The lower end of a gantry's moving column, 52 mm wide, needs a plate to which users bolt a gripper; gripper and load weigh 3 kg. From the column's middle screw, seen from the tool's side with y to the rear, the column offers M4 threads at (0, 0) and (±17.5, 20), 4 mm dowels standing 4 mm proud at (0, -18) and (4, 28), and a crescent-shaped hose duct in front that must stay open, while the gripper needs M6 threads at (±32, -11) and (±32, 31) and two 4 mm dowel holes at (±15, 0). At the top of its travel the plate also runs against two 8 mm bumpers beside the column, at (±33.2, 22), which push back with about 1 kN together; we build 300 a year.

The bumpers set the width. Their outer edges lie at 37.2 mm, so I make the plate 75 mm wide and they land wholly on it, 2 mm clear of the rear M6 threads. To the rear it runs to 42 mm, which leaves 8 mm of metal behind those threads, and the front is rounded.

It is 8 mm thick, milled from 6061 flat bar. That gives the M6 screws eight full threads, tapped through. The three M4 heads are 4 mm high and sink into 4.5 mm counterbores on the tool's side, so the gripper seats on a flat face.

Two pairs of dowel holes do different jobs. The pair for the column is 4.02 mm, a slip fit on pins already pressed into it, so the plate comes off and goes back to the same place. The gripper's pair is reamed to 4 H7. The crescent is cut right through, so that a hose can leave the column's duct.

The part in CadQuery (millimetres):

```python
"""Tool plate."""

import cadquery as cq

CLEAR = {3: 3.4, 4: 4.5, 5: 5.5, 6: 6.6}
COUNTERBORE = {3: 6, 4: 7.5, 5: 10, 6: 11}


def grid(xs, ys):
    return [(x, y) for x in xs for y in ys]


def both(v):
    return (-v, v)


PIN_D = 4
PIN_SLIP = PIN_D + 0.02
RIB_W = 8
COLUMN_PINS = [(0, -18), (-RIB_W / 2, 28)]  # they locate the tool plate
COLUMN_PORTS = [(0, 0), (-17.5, 20), (17.5, 20)]
CRESCENT = [(-23.5, -11, 1.7), (-23.5, -22.4, 1.7), (0, -33.8, 49), (23.5, -22.4, 1.7), (23.5, -11, 1.7), (19, -11, 1.7), (12.7, -22, 19),
            (-12.7, -22, 19), (-19, -11, 1.7)]
END_T, END_SINK = 8, 4.5
END_OUTLINE = [(-37.5, -20.7, 6), (0, -38.2, 70), (37.5, -20.7, 6), (37.5, 42, 7), (-37.5, 42, 7)]
END_HOLES = grid(both(32), (-11, 31))
TOOL_DOWELS, TOOL_DOWEL_D = grid(both(15), [0]), 4
TOOL_PLATE_PINS = [(-x, y) for x, y in COLUMN_PINS]


def outline(corners):
    """A sketch through corners (x, y, radius)."""
    points = [c[:2] for c in corners]
    flat = cq.Sketch().polygon(points + points[:1])
    for x, y, r in corners:
        flat = flat.reset().vertices(cq.selectors.NearestToPointSelector((x, y, 0))).fillet(r)
    return flat.reset()


def prism(corners, height):
    return cq.Workplane("XY").placeSketch(outline(corners)).extrude(height)


plate = (
    prism(END_OUTLINE, END_T)
    .cut(prism(CRESCENT, END_T))
    .faces(">Z")
    .workplane(origin=(0, 0, END_T))
    .pushPoints(COLUMN_PORTS)
    .cboreHole(CLEAR[4], COUNTERBORE[4], END_SINK)
    .pushPoints(END_HOLES)
    .hole(6)  # M6
    .pushPoints(TOOL_DOWELS)
    .hole(TOOL_DOWEL_D)  # H7
    .pushPoints(TOOL_PLATE_PINS)
    .hole(PIN_SLIP)
)

result = plate
```
